Please design the panel that fills the shallow recess in the mower's top cover, ahead of the stop button. It is pushed in once at the works, without tools, and must survive sun, rain and a hand leaning on it. No fastener may show.

Datum is the middle of the recess's front edge, at floor level. The recess is 3 mm deep and 124.8 long; it is 124.9 wide in front and 98.7 behind, with corner radii of 9.4 and 2.4. Its floor has four slots, each 7 across and 12 lengthwise. Their outer edges lie 51.5 either side of the centre line at 28.4 back, and 45.5 at 98.4 back. Beside each outer edge a ledge runs down, with its lower face 8.1 below the floor. The chassis roof lies 12 below the floor.

We need 60,000 a year.

A plate with its own snap hooks needs no screws, so one ASA moulding does the whole job. ASA stands up to sun and rain.

The plate is 2.5 mm thick. In the 3 mm recess its top lies 0.5 mm low, and a 0.5 mm chamfer softens its edge. About 0.4 mm of play all round takes up scatter between the two mouldings. The recess's floor carries a leaning hand, so the plate needs no ribs.

Four hooks, 10 mm wide and 1 thick at the root, pass the slots and catch outwards under the ledges with 0.1 mm of play. Each bends 0.8 mm on the way in. Over its 8.2 mm length that strains the root by about 1.5 x 1 x 0.8 / 8.2² = 1.8 %. ASA yields at about 3 %, and a hook that bends once should stay near 2 %; a shank 1.4 mm thick would reach 2.5 %. A sharp corner would about double the strain at the root, to 3.6 %, and a hook might crack on the way in. So a radius of 0.5 mm, half the thickness, runs round each root; it adds only about a fifth, which makes 2.1 %. That is acceptable for a panel fitted once but not for one opened often. The shanks' outer faces stand 0.6 mm inside the slots' edges, so that the radius clears them by 0.1 mm. Sloped tips lead the hooks in. The catches are undercut, so the mould needs two slides, one for each side.

The model, in build123d:

```python
"""Hatch panel. The brief's datum lies at (0, -423.4, -3) here; y runs back and z up."""

import math
from build123d import *

HATCH_PLAN = [(62, -423, 9), (49, -299, 2)]
HATCH_HOOKS, HOOK_CATCH = [(44, -325), (50, -395)], -11.2
ROOT_R = 0.5  # half a hook's thickness


def lean(degrees):
    return math.tan(math.radians(degrees))


def pairs(points):
    """The points on the left side and their twins on the right; a half outline becomes a whole one."""
    return [*points, *[(-p[0], *p[1:]) for p in points[::-1]]]


def outline(corners, z, grow=0):
    """A closed outline at height z through corners (x, y, radius), counter-clockwise, moved outward by grow."""
    points, turns = [Vector(c[0], c[1], z) for c in corners], []
    for k, p in enumerate(points):
        a, b = (p - points[k - 1]).normalized(), (points[(k + 1) % len(points)] - p).normalized()
        p += Vector(a.Y + b.Y, -a.X - b.X, 0) * (grow / (1 + a.dot(b)))
        r = corners[k][2] if len(corners[k]) > 2 else 0
        if r:
            r, half = max(r + math.copysign(1, a.cross(b).Z) * grow, 0.2), math.acos(a.dot(b)) / 2
            turns.append((p - a * r * math.tan(half), p + (b - a).normalized() * (r / math.cos(half) - r), p + b * r * math.tan(half)))
        else:
            turns.append((p,))
    edges = []
    for turn, following in zip(turns, turns[1:] + turns[:1]):
        edges += [Edge.make_three_point_arc(*turn)] if len(turn) > 1 else []
        edges += [Edge.make_line(turn[-1], following[0])] if (turn[-1] - following[0]).length > 1e-5 else []
    return Wire(edges)


def prism(corners, z0, z1, draft=0, grow=0):
    """The outline at z0, carried to z1; it narrows on the way by the draft."""
    if not draft:
        return Solid.extrude(Face(outline(corners, z0, grow)), (0, 0, z1 - z0))
    return Solid.make_loft([outline(corners, z0, grow), outline(corners, z1, grow - abs(z1 - z0) * lean(draft))], ruled=True)


with BuildPart() as p:
    add(prism(pairs(HATCH_PLAN), -3, -0.5))
    chamfer(p.edges().group_by(Axis.Z)[-1], 0.5)
    for x, y in HATCH_HOOKS:  # snap hooks
        with BuildSketch(Plane.XZ.offset(-y - 5)):
            Polygon((x - 0.1, -3), (x + 0.1, HOOK_CATCH - 3), (x + 1.2, HOOK_CATCH - 3), (x + 2.3, HOOK_CATCH - 0.6), (x + 2.3, HOOK_CATCH), (x + 0.9, HOOK_CATCH), (x + 0.9, -3), align=None)
        mirror(extrude(amount=10), Plane.YZ)
    roots = p.faces().filter_by_position(Axis.Z, -3.1, -2.9)[0].inner_wires()  # where the hooks meet the plate's underside
    fillet([edge for root in roots for edge in root.edges()], ROOT_R)

result = p.part
```
